Rain must not get in round the switch window of an electrical box lid. The window is 34 × 287 mm with 2 mm corners. Below it lies a flat switch panel, fixed to the box, that stays put when the lid opens. With the lid latched, the gap between the lid's underside and the panel is 2.8 mm.

Take the window's centre as datum. The panel is flat for at least 36 mm to the front and 50 mm to the rear of it, and 162 mm to each side. Switches and a latch stand in the window and need all of it clear, even if the lid closes a little off. The lid is thin sheet, shut by hand with a single quarter-turn latch at one end, so the seal has to be soft. It is opened often, outdoors. 300 a year.

A soft seal on an imperfect gap points to closed-cell foam: it yields under a thin lid and doesn't soak up water. At 4 mm thick, the 2.8 mm gap squeezes it by 30%, which leaves some squeeze where the lid bows away from its single latch.

It is a frame in one piece, so there are no joints to leak. The opening is 42 × 295 mm, 4 mm outside the window all round, so a lid that closes slightly off still lands on foam and none shows in the window. The band is 10 mm wide, which makes the outside 62 × 315 mm. That stays on the flat of the panel, with 5 mm to spare at the front and at each end.

Corners have radii of 4 mm inside and 14 mm outside, so the band keeps its width round the bend. It is cut from self-adhesive sheet with a steel-rule die and stuck to the panel, where the opening lid can't drag it.

The model, in FreeCAD:

```python
"""Panel gasket."""

import FreeCAD as App
import Part
from FreeCAD import Vector

WINDOW_W = 34
WINDOW_Y = (-345, -58)
GASKET_GAP, GASKET_W, GASKET_T = 4, 10, 4  # foam round the window, which the latched lid squeezes by 30%
GASKET_INSIDE = (WINDOW_W + 2 * GASKET_GAP, WINDOW_Y[1] - WINDOW_Y[0] + 2 * GASKET_GAP)
GASKET_OUTSIDE = [size + 2 * GASKET_W for size in GASKET_INSIDE]


def rounded_box(width, length, radius):
    box = Part.makeBox(width, length, GASKET_T, Vector(-width / 2, -length / 2, 0))
    corners = [e for e in box.Edges if e.BoundBox.ZLength > GASKET_T / 2]
    return box.makeFillet(radius, corners)


gasket = rounded_box(*GASKET_OUTSIDE, GASKET_GAP + GASKET_W)
gasket = gasket.cut(rounded_box(*GASKET_INSIDE, GASKET_GAP))

result = gasket
Part.show(result)
```
